- Links a crank at a robot's shoulder to a lever on its elbow, so that a motor low down can tilt the forearm.
- Joins two parallel pins 600 mm apart. On each pin sits a sealed spherical roller bearing of 25 × 52 × 23 mm, which this part must hold along the pin both ways.
- Crank and lever stand on the same side of the rod, and their bosses begin 6 mm beyond the bearings' faces.
- Force along the rod: 12.6 kN at peak torque, pull or push. A run into the end stop may bring 24 kN.
- The bearings must be replaceable.
- Open to workshop dust; swings with the arm.
- 1,000 needed a year.

Push decides the section, since a 600 mm rod can buckle. I use a 24 mm round with two flats 20 mm apart. Its area of 416 mm² sees 30 N/mm² at 12.6 kN. The buckling load is π² × 170,000 × 12,000 / 600² = 56 kN, against 24 kN at the stop.

Ductile iron, sand cast, gives shank and eyes in one piece without welds. Only the eyes and two clamping holes need machining. Both eyes are bored and grooved in one set-up, so their axes stay parallel.

Each eye is 66 mm across and 32 mm thick. The 52 mm bore ends at a lip with a 46 mm opening, and a groove on the open side takes a circlip. The bearing is thus held both ways and can be pressed out again. The eye stops 1 mm short of the neighbouring boss.

A small pad beside each eye has a 7 mm hole that holds the casting on the mill.

The model, in build123d:

```python
"""Tie rod.

The origin is the middle of the crank's eye; y runs to the elbow's eye, and z toward crank and lever.
ROD_X (the rod's middle) and ROD_RING (the bearings' faces) are measured from the robot's middle plane, so the bearings lie from z = -12 to 11 here.
"""

import math
from functools import cache
from typing import NamedTuple
from build123d import *

def polar(radius, angle, centre=(0, 0)):
    return (centre[0] + radius * math.cos(math.radians(angle)), centre[1] + radius * math.sin(math.radians(angle)))


def corners(x, y, centre=(0, 0)):
    return [(centre[0] + i * x, centre[1] + j * y) for i, j in ((1, 1), (-1, 1), (-1, -1), (1, -1))]


def top(z):
    return Plane.XY.offset(z)


class Bore(NamedTuple):
    """Round cuts into a face. kind: hole, thread, dowel (reamed H7), slot (drawn out along the face's x), seat (bored H7), tight (bored M7) or room (flat-bottomed)."""
    kind: str
    face: Plane
    spots: list
    d: float
    depth: float
    cored: float = 0
    pitch: float = 0

    @property
    def size(self):
        return self.d - TIGHT * (self.kind == "tight")


LOWER_ARM = 600
DRAFT = 2
LEAD_IN = 0.5
SLIP = 0.04
REAM_STOCK, REAM_TAIL = 0.2, 0.8
TIGHT = 0.01
PITCH = {3: 0.5, 4: 0.7, 5: 0.8, 6: 1, 8: 1.25, 10: 1.5}
DOWEL_TRAVEL = 0.5  # room either way in a dowel's slot; this rod has none
ROD_D, ROD_EYE_R, ROD_HALF, ROD_FLAT, ROD_X = 24, 33, 16, 10, -6
ROD_RING = (-18, 5)
ROD_GROOVE = (55, ROD_RING[1] - ROD_X, ROD_RING[1] - ROD_X + 2.15)  # to DIN 472


def hull(*circles, inset=0):
    """The outline stretched round circles (x, y, radius), listed anticlockwise."""
    circles = [(x, y, r - inset) for x, y, r in circles]
    normals = [math.degrees(math.atan2(b[1] - a[1], b[0] - a[0]) - math.acos((a[2] - b[2]) / math.dist(a[:2], b[:2])))
               for a, b in zip(circles, circles[1:] + circles[:1])]
    edges = []
    for k, (a, b) in enumerate(zip(circles, circles[1:] + circles[:1])):
        sweep_angle = (normals[k] - normals[k - 1]) % 360
        edges.append(Edge.make_three_point_arc(*(polar(a[2], normals[k - 1] + sweep_angle * t, a) for t in (0, 0.5, 1))))
        edges.append(Edge.make_line(polar(a[2], normals[k], a), polar(b[2], normals[k], b)))
    return Face(Wire(edges))


def disc(radius, at=(0, 0)):
    return Face(Wire.make_circle(radius, Plane((*at, 0))))


def rounded(points, radius=0):
    """A polygon, its corners rounded."""
    if sum(a[0] * b[1] - a[1] * b[0] for a, b in zip(points, points[1:] + points[:1])) < 0:
        points = points[::-1]
    face = Face(Wire.make_polygon(points))
    return face.fillet_2d(radius, face.vertices()) if radius else face


def drafted(outline, start, end, draft=DRAFT, edge=0, on=Plane.XY):
    """An outline raised from start to end with draft; edge rounds its far rim."""
    with BuildPart() as boss:
        extrude(outline, amount=abs(end - start), dir=(0, 0, 1), taper=draft)
        if edge:
            fillet(boss.faces().sort_by(Axis.Z)[-1].edges(), edge)
    solid = boss.solid() if end > start else boss.solid().mirror(Plane.XY)
    return on.location * Pos(0, 0, start) * solid


def slab(outline, start, end, edge=0, on=Plane.XY):
    """An outline raised without draft; edge rounds both rims."""
    with BuildPart() as block:
        extrude(outline, amount=abs(end - start), dir=(0, 0, 1))
        if edge:
            ends = block.faces().sort_by(Axis.Z)
            fillet(ends[0].edges() + ends[-1].edges(), edge)
    return on.location * Pos(0, 0, min(start, end)) * block.solid()


def spun(points):
    with BuildPart() as body:
        revolve(Plane.XZ * rounded(points), Axis.Z)
    return body.part


def cutters(bores):
    """The rooms of bores; threads and dowel holes have their run-out below, seats their lead-in."""
    rooms = []
    for bore in bores:
        r, pitch = bore.size / 2, bore.pitch or PITCH.get(bore.d)
        points = [(r, 0), (r, -bore.depth)]
        if bore.kind == "thread":
            points += [(r - pitch / 2, -bore.depth), (r - pitch / 2, -bore.depth - 2 * pitch)]
        if bore.kind in ("dowel", "slot"):
            points += [(r - REAM_STOCK / 2, -bore.depth), (r - REAM_STOCK / 2, -bore.depth - REAM_TAIL)]
        if bore.kind in ("seat", "tight"):
            points[:1] = [(r + LEAD_IN, 0), (r, -LEAD_IN)]
        room = spun([(0, 0), *points, (0, points[-1][1])])
        if bore.kind == "slot":
            room += slab(dowel_slot(bore.d), -bore.depth, 0)
        rooms += [bore.face.location * Pos(*spot) * room for spot in bore.spots]
    return rooms


def machined(casting, bores):
    with BuildPart() as piece:
        add(casting)
        add(cutters(bores), mode=Mode.SUBTRACT)
    return piece.part


def dowel_slot(dowel):
    return hull(*((way * DOWEL_TRAVEL, 0, (dowel + SLIP) / 2) for way in (-1, 1)))


ROD_EYES = [(0, 0), (0, LOWER_ARM)]
TIE_ROD_HOLES = [Bore("hole", top(ROD_HALF - 1), [(0, 47), (0, LOWER_ARM - 47)], 7, 2 * ROD_HALF)]  # they hold the casting on the mill
TIE_ROD_BORES = [Bore("room", top(ROD_HALF), ROD_EYES, 46, 2 * ROD_HALF + 0.5, 38), Bore("tight", top(ROD_HALF), ROD_EYES, 52, ROD_HALF + ROD_X - ROD_RING[0], 38)]


@cache
def tie_rod_casting():
    with BuildPart() as rod:
        add(slab(disc(ROD_D / 2), -25, 25 - LOWER_ARM, on=Plane.XZ) & slab(rounded(corners(20, LOWER_ARM)), -ROD_FLAT, ROD_FLAT))
        for way in (1, -1):
            add([drafted(disc(ROD_EYE_R, eye), 0, way * ROD_HALF, 3) for eye in ROD_EYES])
            add([drafted(hull((*eye, 20), (*hole, 13)), 0, way * (ROD_HALF - 1), 3, 3) for eye, hole in zip(ROD_EYES, TIE_ROD_HOLES[0].spots)])
        for way in (1, -1):
            add([drafted(disc(20, eye), way * ROD_HALF, 0, 3) for eye in ROD_EYES], mode=Mode.SUBTRACT)
    return rod.part


groove, start, end = ROD_GROOVE
with BuildPart() as rod:
    add(machined(tie_rod_casting(), TIE_ROD_BORES + TIE_ROD_HOLES))
    add([slab(disc(groove / 2, eye), start, end) for eye in ROD_EYES], mode=Mode.SUBTRACT)

result = rod.part
```
